This is the collar of a conduit grounding bushing. It slips over conduit 20.70 to 21.72 mm across, and everything else mounts on it. Measure from its rear face and the conduit's axis.

- Conduit stop: a plastic liner with a flange 21.4 across and 1 thick, whose front face seats at 12. Its neck is 16.96 across. A 17.4 lip starts 3.15 ahead of that seat and must snap through, then spring free.
- Ground lug: needs a flat 15.4 from the axis, with a No. 10-24 hole at 5.3. Its screw enters up to 3.65 and mustn't touch the conduit.
- Two No. 10-24 clamping screws at 7.1, each 120° from the lug. Their heads need the surface there to stay within 17 of the axis.

Each screw pushes or pulls with 4.1 kN, permanently. Dry indoor use. We need 100,000 a year, and have no annealing furnace.

Three 4.1 kN loads that never relax rule out zinc, which creeps, and an overdriven screw would crack grey iron. Ferritic ductile iron is tough as cast, so it needs no anneal. I sand cast it with 2° of draft from the rear face, then zinc plate it.

The socket is bored to 22 mm, 0.28 over the largest conduit, and 12 deep. The throat is 16.9: it grips the liner's neck by 0.06 and lets the lip catch 0.25 a side. A step 18 across, 14.9 from the rear, gives the lip room to spring out.

Thread length is needed only at the screws, so three bosses rise from a thin barrel, with low ribs between them. The lug's boss is milled at 15.4, which leaves a 4.4 wall and keeps its screw 0.75 short of the socket. The other two stay as cast, about 15.75 out at the holes, because no head bears on them. They hold 4.7 mm of thread, about one screw diameter.

The part in build123d (millimetres):

```python
"""Body."""

from math import radians, tan
from build123d import *

NO_10 = 4.83
BODY_L, DRAFT, FRONT_ROUND, CAST_ROUND = 15.5, 2, 0.7, 1.4
RIM_R, RIM_W, BARREL_R, ROOT_R = 13.8, 2.2, 13.1, 11
RIB_W, RIB_FLANK = 8.5, 50
BOSS_R, BOSS_W, BOSS_FLANK = 16, 11.8, 77
PAD_R, MOUNT_Z = 15.4, 5.3  # the lug's boss is milled flat; the other two stay as cast
SET_Z, SET_ANGLE = 7.1, 120
FLAT_R = BOSS_R - SET_Z * tan(radians(DRAFT))  # one diameter of thread for each set screw
HOLES = [(0, PAD_R, MOUNT_Z), (SET_ANGLE, FLAT_R, SET_Z), (-SET_ANGLE, FLAT_R, SET_Z)]
SOCKET_D, MOUTH_CHAMFER = 22, 0.4  # takes 1/2 rigid conduit (ANSI C80.1, 21.72 at most) and IMC (C80.6)
SOCKET_L, THROAT_LEAD = 12, 0.4
THROAT_D = 16.9
RECESS_D, RECESS_L = 18, 0.6


def make_casting(stock=0):
    """The body's outside as cast: z is the conduit's axis, the lug's pad faces +x, and stock lies under the rear face, z = 0."""
    outward = dict(rotation=-90, align=(Align.CENTER, Align.MIN))
    step, slope = RIM_R - BARREL_R, tan(radians(DRAFT))
    shoulder = RIM_R - RIM_W * slope
    with BuildPart() as casting:
        with BuildSketch(Plane.XY.offset(-stock)):
            with PolarLocations(ROOT_R, 3, start_angle=SET_ANGLE / 2):
                Trapezoid(RIB_W, RIM_R + step - ROOT_R, RIB_FLANK, **outward)
            Circle(RIM_R, mode=Mode.INTERSECT)
            with PolarLocations(ROOT_R, 3):
                Trapezoid(BOSS_W, BOSS_R - ROOT_R, BOSS_FLANK, **outward)
            Circle(BARREL_R)
        extrude(amount=stock + BODY_L)
        fillet(casting.edges().filter_by(Axis.Z), CAST_ROUND)
        draft(casting.faces().sort_by(Axis.Z)[1:-1], Plane.XY, DRAFT)
        fillet(casting.edges().group_by(Axis.Z)[-1], FRONT_ROUND)
        with BuildSketch(Plane.XZ) as rim:
            Polygon((0, -stock), (RIM_R + stock * slope, -stock), (shoulder, RIM_W), (shoulder - step, RIM_W + step / 2),
                    (shoulder - 2 * step, 3 * RIM_W), (0, 3 * RIM_W), align=None)
            fillet(rim.vertices().sort_by(Axis.X)[-3:-1], FRONT_ROUND)
        revolve(axis=Axis.Z)
    return casting.part


socket, throat, ledge = SOCKET_D / 2, THROAT_D / 2, BODY_L - RECESS_L
with BuildPart() as body:
    add(make_casting())
    with BuildSketch(Plane.XZ):
        Polygon((0, 0), (socket + MOUTH_CHAMFER, 0), (socket, MOUTH_CHAMFER), (socket, SOCKET_L),
                (throat + THROAT_LEAD, SOCKET_L), (throat, SOCKET_L + THROAT_LEAD), (throat, ledge), (RECESS_D / 2, ledge),
                (RECESS_D / 2, BODY_L), (0, BODY_L), align=None)
    revolve(axis=Axis.Z, mode=Mode.SUBTRACT)
    split(bisect_by=Plane.YZ.offset(PAD_R), keep=Keep.BOTTOM)
    with Locations(*[Rot(0, 0, angle) * Pos(r, 0, z) * Plane.YZ.location for angle, r, z in HOLES]):
        Hole(NO_10 / 2, BOSS_R / 2)

result = body.part
```
